Two satellite antennas stand on top of a spraying drone, and each needs a cover that keeps off rain, sun and chemical mist without weakening the signal. The antenna is upright: 21 mm across for its first 7 mm, then 15 mm across up to 56 mm. It stands at the centre of a flat round pad, 47 mm across, on a 2.6 mm thick plastic shell. Two 3.3 mm holes lie 15 mm either side of that centre and are reached only from inside the shell. The cover carries nothing but the airflow. Production takes 20,000 a year.

A radio cover must not be metal or carbon-filled, and this one lives in the sun, so I choose ASA, which weathers well unpainted. The wall is about 1.8 mm throughout, except where the screw bosses join it.

The shape follows the antenna. A foot 44 mm across leaves room for two screw bosses beside the antenna's base. Above 23 mm it narrows to a slim cone, 70 mm high in all. Inside there is about 3 mm round the antenna's top and 12 mm over it, so the wall never touches it.

The screws come from below, so no hole faces the rain. Each boss has a 2.4 mm pilot, 10 mm deep, for a 2.9 mm thread-forming screw. The bosses run up into the dome's sloping shoulder, which steadies them, and fade into the cone about 47 mm up. Above its pilot each boss is solid and about 6 mm across, over three times the wall, so sink marks may show on the outside there; they cost looks, not fit or signal. Every surface has draft along the axis, so the dome leaves a simple two-part mould without slides.

CAD program (build123d, mm):

```python
"""Antenna dome."""

import math
from build123d import *

PILOT = {2.9: 2.4, 3.9: 3.2}  # pilot holes of thread-forming screws
SIDES = (1, -1)
CUT = Mode.SUBTRACT
GPS_HEIGHT = 70
GPS_SCREW = 15


def tan(degrees):
    return math.tan(math.radians(degrees))


def pegs(spots, d, z0, z1, draft=0.0, mode=Mode.ADD, on=Plane.XY):
    """Bosses or cored holes: d across at z0, narrowing toward z1 by the draft (widening if it is negative)."""
    high, way = abs(z1 - z0), math.copysign(1, z1 - z0)
    planes = [Plane(on.from_local_coords((x, y, z0)), x_dir=on.x_dir, z_dir=on.z_dir * way) for x, y in spots]
    add([Solid.make_cone(d / 2, d / 2 - high * tan(draft), high, p) if draft else Solid.make_cylinder(d / 2, high, p) for p in planes], mode=mode)


def turned(profile, on=Plane.XY):
    """A solid of revolution about z from its profile [(r, z), ...]."""
    with BuildPart() as part:
        with BuildSketch(Plane.XZ):
            Polygon(*profile, align=None)
        revolve(axis=Axis.Z)
    return on * part.part.solid()


def dome_body(wall=0.0):
    return turned([(0, 0), (22 - wall, 0), (21.4 - wall, 17 - wall / 2), (16.5 - wall, 23 - wall / 2), (11 - wall, GPS_HEIGHT - 3 - wall / 2), (8 - wall / 2, GPS_HEIGHT - wall), (0, GPS_HEIGHT - wall)])


spots = [(0, s * GPS_SCREW) for s in SIDES]
with BuildPart() as dome:
    add(dome_body())
    add(dome_body(1.8), mode=CUT)
    for x, y in spots:
        add(Solid.make_cone(2.9, 3.5, 50, Plane((x, y, 0))) & dome_body(0.9))
    pegs(spots, PILOT[2.9], 0, 10, 0.6, CUT)

result = dome.part
```
